- Outer side and back of a robot's electrics housing.
- Datum: housing's outer front corner on the deck: x inward, y rearward, z up.
- Profile: front top at z = 676, rising to 811 at y = 265; from there back to y = 710 the rim is at z = 984.
- Front panel's edges: x = 49, at y = 0 and at y = 265. Between them its sloping top runs on to x = 1.55, and is welded to the side there.
- Deck screws, M5 from below: x = 14; y = 210, 390, 600.
- Rear wall threads, M5: x = 253; z = 76, 336, 596, 896. The inner wall is at x = 272.
- Lid screws, M5, rear: x = 50 and 170, z = 975.
- Hatch screws, M5 (y, z): (38, 14), (38, 230), (278, 383), (288, 927), (493, 828), (566, 179), (696, 14), (367, 14). The hatch's corners, before rounding: (28, 4), (28, 233), (48, 270), (268, 389), (278, 942), (454, 877), (503, 833), (575, 186), (706, 126), (706, 4). Its foam seal's inner edge lies 26 inside the hatch's edge.
- A recessed grip, 264 × 14.
- Splashes, knocks. 200 a year.

Side and back in one blank leave no seam at the rear corner, where water would run in. The sheet is 1.5 mm 5052; the folds at front, foot and back stiffen it.

At the front it turns in over an 18 mm radius, which is kind to walls and shins, and stops 0.5 mm short of the front panel's edge for the weld. A 26 mm flange at the bottom, from y = 100 to 625, lies on the deck and holds pressed-in nuts, so no screw shows outside. The lid's nuts are pressed into the rear face; the four rear-wall screws pass through 5.5 mm holes.

The hatch opening is cut 28 mm inside the hatch's edge, 2 mm clear of the seal, to give the widest access to the electrics. Eight 7.1 mm holes take pressed-in standoffs for its screws.

The grip's slot stands nearly upright behind the hatch.

The part in CadQuery (millimetres):

```python
"""Right side panel. x runs outward from the robot's middle, y rearward and z up from the floor.

The brief's datum is at (460, 0, 284) here, and its x runs the other way.
"""

import math
import cadquery as cq

CLEAR = {3: 3.4, 4: 4.5, 5: 5.5, 6: 6.6, 8: 9, 10: 11}  # ISO 273 medium
CLINCH_HOLE = 6.4  # for M5 clinch nuts
DECK_Z = 284
BODY_X = 460
BODY_Y = 710
INNER_X = 188
SKIN = 1.5
CORNER_R = 18
SHOULDER_Z = 960
STEP_Y = 265
STEP_Z = 1095
LID_Z = 1250
SEAM_X = 411
SILL_SCREWS, SILL_X = (210, 390, 600), 446
REAR_SCREW_X, CONSOLE_SCREWS, UPPER_SCREW = 207, (360, 620, 880), 1180
LID_LAP = 18
LID_SCREW_X = (290, 410)
HATCH_RIM = 28
SHIELD = [(28, 288), (28, 517, 30), (48, 554, 30), (268, 673, 20), (278, 1226, 3), (454, 1161, 30), (503, 1117, 30), (575, 470, 20), (706, 410, 10), (706, 288)]
SHIELD_SCREWS = [(38, 298), (38, 514), (278, 667), (288, 1211), (493, 1112), (566, 463), (696, 298), (367, 298)]
GRIP_SLOT, GRIP_W = [(532, 1003), (559, 755)], 14

BEND_R = 2
RIM_Z, LID_SCREW_Z, STANDOFF_D = LID_Z + LID_LAP, LID_Z + LID_LAP / 2, 7.1
BEND = BEND_R + SKIN  # outside radii
CORNER = CORNER_R + SKIN


def inset(points, by):
    """An outline that runs clockwise, drawn so far inside itself."""
    corners = [cq.Vector(p[0], p[1], 0) for p in points]
    normals = [(b - a).normalized().cross(cq.Vector(0, 0, 1)) for a, b in zip(corners, corners[1:] + corners[:1])]
    return [(c + (a + b) * (by / (1 + a.dot(b)))).toTuple()[:2] for c, a, b in zip(corners, normals[-1:] + normals, normals)]


def flange(origin, normal, inner, length):
    """A flange from x = inner to the side, with its bend. It is drawn across the fold and extruded along it."""
    x, k = BODY_X - BEND, math.sqrt(0.5)
    return (
        cq.Workplane(cq.Plane(origin=origin, xDir=(1, 0, 0), normal=normal))
        .moveTo(inner, 0)
        .lineTo(x, 0)
        .threePointArc((x + BEND * k, BEND - BEND * k), (BODY_X, BEND))
        .lineTo(BODY_X - SKIN, BEND)
        .threePointArc((x + BEND_R * k, BEND - BEND_R * k), (x, SKIN))
        .lineTo(inner, SKIN)
        .close()
        .extrude(length)
    )


sill = (SILL_SCREWS[0] - 110, SILL_SCREWS[-1] + 25)
step_low = STEP_Z + 3
corner_top = SHOULDER_Z + CORNER * (STEP_Z - SHOULDER_Z) / STEP_Y

# the flat of the side, between the bends and with reliefs at their ends
side = (
    cq.Workplane("YZ", origin=(BODY_X - SKIN, 0, 0))
    .polyline([
        (CORNER, DECK_Z),
        (sill[0] - SKIN, DECK_Z),
        (sill[0] - SKIN, DECK_Z + BEND),
        (sill[1] + SKIN, DECK_Z + BEND),
        (sill[1] + SKIN, DECK_Z),
        (BODY_Y - BEND, DECK_Z),
        (BODY_Y - BEND, RIM_Z),
        (STEP_Y + BEND, RIM_Z),
        (STEP_Y + BEND, step_low - SKIN),
        (STEP_Y, step_low - SKIN),
        (STEP_Y, STEP_Z),
        (CORNER, corner_top),
    ])
    .close()
    .extrude(SKIN)
)

# the wide front bend
corner_x = BODY_X - CORNER
corner = (
    cq.Workplane("XZ", origin=(corner_x, CORNER, 0))
    .polyline([(CORNER_R, DECK_Z), (CORNER, DECK_Z), (CORNER, corner_top + 10), (CORNER_R, corner_top + 10)])
    .close()
    .revolve(90, (0, 0, 0), (0, -1, 0))
)

# a wide bend's end follows the two faces
sections = []
for f in [k / 6 for k in range(-1, 8)]:
    angle = math.radians(90 * f)
    low, high = corner_top + (SHOULDER_Z - corner_top) * f, corner_top + 30
    sections.append(cq.Wire.makePolygon(
        [
            cq.Vector(corner_x + r * math.cos(angle), CORNER - r * math.sin(angle), z)
            for r, z in ((CORNER + 1, low), (CORNER + 1, high), (CORNER_R - 1, high), (CORNER_R - 1, low))
        ],
        close=True,
    ))
corner = corner.cut(cq.Workplane(obj=cq.Solid.makeLoft(sections)))

front = cq.Workplane("XY", origin=(SEAM_X + 0.5, 0, DECK_Z)).box(
    corner_x - SEAM_X - 0.5, SKIN, SHOULDER_Z - DECK_Z, centered=False
)

panel = (
    side.union(corner, tol=1e-4)
    .union(front, tol=1e-4)
    .union(flange((0, STEP_Y, step_low), (0, 0, 1), SEAM_X + 0.5, RIM_Z - step_low))
    .union(flange((0, sill[1], DECK_Z), (0, -1, 0), BODY_X - 26, sill[1] - sill[0]))
    .union(flange((0, BODY_Y, RIM_Z), (0, 0, -1), INNER_X, RIM_Z - DECK_Z))
)

sill_holes = (
    cq.Workplane("XY", origin=(0, 0, DECK_Z))
    .pushPoints([(SILL_X, y) for y in SILL_SCREWS])
    .circle(CLINCH_HOLE / 2)
    .extrude(SKIN)
)
rear = cq.Workplane("XZ", origin=(0, BODY_Y, 0))
rear_holes = (
    rear.pushPoints([(REAR_SCREW_X, z) for z in (*CONSOLE_SCREWS, UPPER_SCREW)])
    .circle(CLEAR[5] / 2)
    .extrude(SKIN)
)
lid_holes = (
    cq.Workplane("XZ", origin=(0, BODY_Y, 0))
    .pushPoints([(x, LID_SCREW_Z) for x in LID_SCREW_X])
    .circle(CLINCH_HOLE / 2)
    .extrude(SKIN)
)
panel = panel.cut(sill_holes).cut(rear_holes).cut(lid_holes)

# the hatch opening
hatch = (
    cq.Workplane("YZ", origin=(BODY_X - SKIN, 0, 0))
    .polyline(inset(SHIELD, HATCH_RIM))
    .close()
    .extrude(2 * SKIN)
    .edges("|X")
    .fillet(15)
)
shield_holes = (
    cq.Workplane("YZ", origin=(BODY_X - SKIN, 0, 0))
    .pushPoints(SHIELD_SCREWS)
    .circle(STANDOFF_D / 2)
    .extrude(SKIN)
)
(y0, z0), (y1, z1) = GRIP_SLOT
grip = (
    cq.Workplane("YZ", origin=(BODY_X - SKIN, 0, 0))
    .center((y0 + y1) / 2, (z0 + z1) / 2)
    .slot2D(math.dist(*GRIP_SLOT) + GRIP_W, GRIP_W, math.degrees(math.atan2(z1 - z0, y1 - y0)))
    .extrude(SKIN)
)

result = panel.cut(hatch).cut(shield_holes).cut(grip)
```
